A pool robot's filter basket has windows in its side walls, and each wall needs one filter panel to close them. It must hold back silt down to 70 micron.

The wall is 2.5 mm thick plastic and will be moulded round the panel, which ends up flush with the inner face. Between its rounded corners the wall is flat over 159 mm. From the basket's floor to its rim it measures 163.5 mm. The windows together span 150 mm, centred, and reach from 7 to 156.5 mm above the floor (the middle one to 141.5), with 4 mm bars between them.

The hot plastic must grip the panel all round without pushing it aside, and the panel must lie flat in the mould. Two walls per robot make 80,000 panels a year. Chlorinated water; owners hose the filter clean.

Silt of 70 micron calls for a slightly finer weave, so I take woven polyester of 60 micron. It stands hosing, and at 0.5 mm it leaves 2 mm of the wall to hold it.

The size follows from the grip. With 4 mm of overlap round the windows the panel becomes 158 x 157.5 mm. That leaves 0.5 mm on each side before the rounded corners begin, so it lies flat in the mould, and 3 mm to floor and rim, where solid plastic closes the wall. The bars between the windows hold it as well.

The corners are rounded to 2 mm. There are no holes or tabs, so a steel-rule die cuts the panel from the roll in one stroke.

The model, in build123d:

```python
"""Fine side mesh, drawn lying flat.

y runs up the wall from the panel's lower edge, which lies 3 mm above the underside of the basket's floor; z runs outward from the wall's inner face.
"""

from build123d import *

BASKET_Z = 44
BASKET_TOP = 207.5
BASKET_WIDTH = 223
BASKET_DEPTH = 203
BASKET_CORNER = 22
FLOOR_MESH = (190, 65)
MESH = 0.5
MESH_MARGIN = 3
FRONT, LEFT_WALL, BOTTOM, RIGHT_WALL = range(4)


def mesh_size(bottom, face):
    """Width and height of a panel."""
    width = BASKET_WIDTH if face == FRONT else BASKET_DEPTH
    return FLOOR_MESH if face == BOTTOM else (width - 2 * BASKET_CORNER - 1, BASKET_TOP - bottom - 2 * MESH_MARGIN)


bottom = BASKET_Z
face = LEFT_WALL

with BuildPart() as mesh:
    with BuildSketch():
        RectangleRounded(*mesh_size(bottom, face), 2, align=(Align.CENTER, Align.MIN))
    extrude(amount=MESH)

result = mesh.part
```
